Distance-sensor boards on a small indoor robot are held only by their round cans at the front, and fingers push on them when they are handled; this part backs up the ends of two neighbouring boards from behind. It stands on a 3 mm base that has a slot 7.5 wide and 5.5 high, centred at x 24 from the middle sensor's axis. Measured out from the base's face, the middle board's back is at 24.4 mm and ends at x 22.5; the next board's back starts at x 26.8 and slopes toward the base at 30 degrees, in a plane that meets the first at x 24.8. Chips on the boards' backs reach out to x 16 and begin again at x 31.7. A year's need is two.

One piece can bear both boards if its top follows their angle, so I make it a flat profile with a level part and a 30-degree slope that meet at x 24.8. Its edges are all straight, so a sharp knife and a steel rule cut it from foam board, which is soft enough not to harm solder joints. A laser would melt the foam and could set it alight. At 5 mm thick it fits the slot and stands without wobbling while the glue sets.

The chips set the width. From x 17 to 31 it is 14 mm wide, which clears them by 1 mm on one side and 0.7 on the other. It still bears 5.5 mm of the middle board and nearly 5 mm of the sloping one.

It stands 24.4 mm high at the level part and 20.8 at the outer edge. A tab 7 wide and 2.5 deep fixes its place in the base, so the boards aren't pushed out of line when it is glued.

The part in build123d (millimetres):

```python
"""Sensor prop.

x runs from the middle sensor's axis, y outward from the back of the 3 mm base, so the base's face lies at y = 3.
The band is the bent strip in front that holds the sensors' cans; its wings are the two sloping ends.
"""

import math
from build123d import *

FOOT = (Align.CENTER, Align.MIN)
FOAM = 5
THIN_FOAM = 3
PLAY = 0.5  # of a tab in its slot: the cut's scatter and the sheet's
BAND_OUT = 35.5
BAND_MIDDLE = 54
BAND_WING = 59.5
WING_ANGLE = 30
FORMER_TAB = 7
PROP_X, PROP_W = 24, 14  # behind the ends of the modules' boards
PCB_T = 1.6
CRYSTAL_H = 3.5
WING_SIN, WING_COS = math.sin(math.radians(WING_ANGLE)), math.cos(math.radians(WING_ANGLE))
SONAR_BACK = THIN_FOAM + CRYSTAL_H + PCB_T  # from the band's face to the back of a module's board


def band_line(behind):
    """The corners of a line that runs so far behind the band's face, from wing tip to wing tip."""
    fold = (BAND_MIDDLE / 2 - behind * math.tan(math.radians(WING_ANGLE / 2)), BAND_OUT - behind)
    tip = (BAND_MIDDLE / 2 + BAND_WING * WING_COS - behind * WING_SIN, BAND_OUT - BAND_WING * WING_SIN - behind * WING_COS)
    return [tip, fold, (-fold[0], fold[1]), (-tip[0], tip[1])]


(fold, top), inner, outer = band_line(SONAR_BACK)[1], PROP_X - PROP_W / 2, PROP_X + PROP_W / 2
with BuildPart() as prop:
    with BuildSketch():  # its top bears the middle module's board, its slope the outer module's
        Polygon((inner, THIN_FOAM), (outer, THIN_FOAM), (outer, top - (outer - fold) * WING_SIN / WING_COS), (fold, top), (inner, top), align=None)
        with Locations((PROP_X, PLAY)):
            Rectangle(FORMER_TAB, THIN_FOAM - PLAY, align=FOOT)
    extrude(amount=FOAM)

result = prop.part
```
